Users tilt the drill's table to either side and must read the angle. Design the scale they read it from.

It goes on a fixed round boss of 58 mm diameter, which is clear for 14 mm behind the joint with the table. The table turns against the boss's end face and carries an index line at the joint, at the top when level. Take that face and the top of the boss as datum. Two 2 mm holes for drive rivets are already in the boss, 6 mm behind the face and 55° to each side of the top.

The range is 45° each way. The scale carries no load, but it meets oil, chips and wiping. The table must not rub on it. 10,000 are needed a year.

A marked strip is cheaper to make and read than marks cut into a casting. I use half-hard aluminium sheet, 0.6 mm thick and 10 mm wide. A laser engraves it and cuts it flat, and it is then rolled to the boss.

The strip spans 62° to each side, about 63 mm in all, so both rivets fall on it beyond the last mark. Its edge lies 1 mm behind the joint, which keeps the turning table off it and puts the rivet holes on its middle line. They are 2.2 mm for the 2 mm rivets.

Marks stand every 5° from -45° to +45° and start at the edge next to the index. Most are 4 mm long; every 15° they are 6.5 mm, so that these stand out. Engraved lines survive oil and wiping better than print.

Without figures the seven long marks look alike, and a user must count from the top to tell 15° from 30°. So 0, 15, 30 and 45 are engraved to both sides, 2.5 mm high, in the 3.5 mm that the long marks leave free. Their feet point to the joint, so they read upright from the table's side. Their strokes are 0.3 mm wide, which keeps the figures open at this size.

The part in FreeCAD (millimetres):

```python
"""Tilt scale. Origin: on the boss's axis, 1 mm behind the joint; x points to the top of the boss, z away from the table."""

import FreeCAD as App
import Part
from FreeCAD import Vector
from math import cos, radians, sin

Z = Vector(0, 0, 1)
TILT_BOSS_D = 58
TILT_RANGE = 45
SCALE_W = 10
SCALE_T = 0.6
SCALE_ARC = 62
SCALE_RIVET = 55
SCALE_HOLE = 2.2
SCALE_TICKS = {angle: 4 if angle % 15 else 6.5 for angle in range(-TILT_RANGE, TILT_RANGE + 1, 5)}
FIGURE_W = 1.4
FIGURE_H = 2.5
FIGURE_PITCH = 1.9
FIGURE_FOOT = 7  # midway between the long marks and the far edge, with the height above
# The windows that turn a block into each figure, with strokes of 0.3: left, foot, right, top
FIGURES = {
    "0": [(0.3, 0.3, 1.1, 2.2)],
    "1": [(-1, -1, 1.1, 3)],
    "3": [(-1, 0.3, 1.1, 1.1), (-1, 1.4, 1.1, 2.2)],
    "4": [(-1, -1, 1.1, 1.1), (0.3, 1.4, 1.1, 3)],
    "5": [(-1, 0.3, 1.1, 1.1), (0.3, 1.4, 3, 2.2)],
}


def polar(r, angle, z=0):
    return Vector(r * cos(radians(angle)), r * sin(radians(angle)), z)


def engraved(figure, y):
    """The cut for one figure at the top of the boss, its left side at y."""
    block = Part.makeBox(0.4, FIGURE_W, FIGURE_H, Vector(TILT_BOSS_D / 2 + SCALE_T - 0.2, y, FIGURE_FOOT))
    windows = [Part.makeBox(1, right - left, top - foot, Vector(TILT_BOSS_D / 2, y + left, FIGURE_FOOT + foot))
               for left, foot, right, top in FIGURES[figure]]
    return block.cut(windows)


d = TILT_BOSS_D
width = SCALE_W
arc = SCALE_ARC
ticks = SCALE_TICKS
rivet = SCALE_RIVET

strip = Part.makeCylinder(d / 2 + SCALE_T, width, Vector(0, 0, 0), Z, 2 * arc)
strip = strip.cut(Part.makeCylinder(d / 2, width))
strip = strip.rotated(Vector(0, 0, 0), Z, -arc)

cuts = []
for angle, length in ticks.items():
    tick = Part.makeBox(0.4, 0.4, 2 * length, Vector(d / 2 + SCALE_T - 0.2, -0.2, -length))
    cuts.append(tick.rotated(Vector(0, 0, 0), Z, angle))
    if angle % 15 == 0:
        number = str(abs(angle))
        start = -((len(number) - 1) * FIGURE_PITCH + FIGURE_W) / 2
        for k, figure in enumerate(number):
            cuts.append(engraved(figure, start + k * FIGURE_PITCH).rotated(Vector(0, 0, 0), Z, angle))
for side in (-1, 1):
    cuts.append(Part.makeCylinder(SCALE_HOLE / 2, d, Vector(0, 0, width / 2), polar(1, side * rivet)))

result = strip.cut(cuts).removeSplitter()
Part.show(result)
```
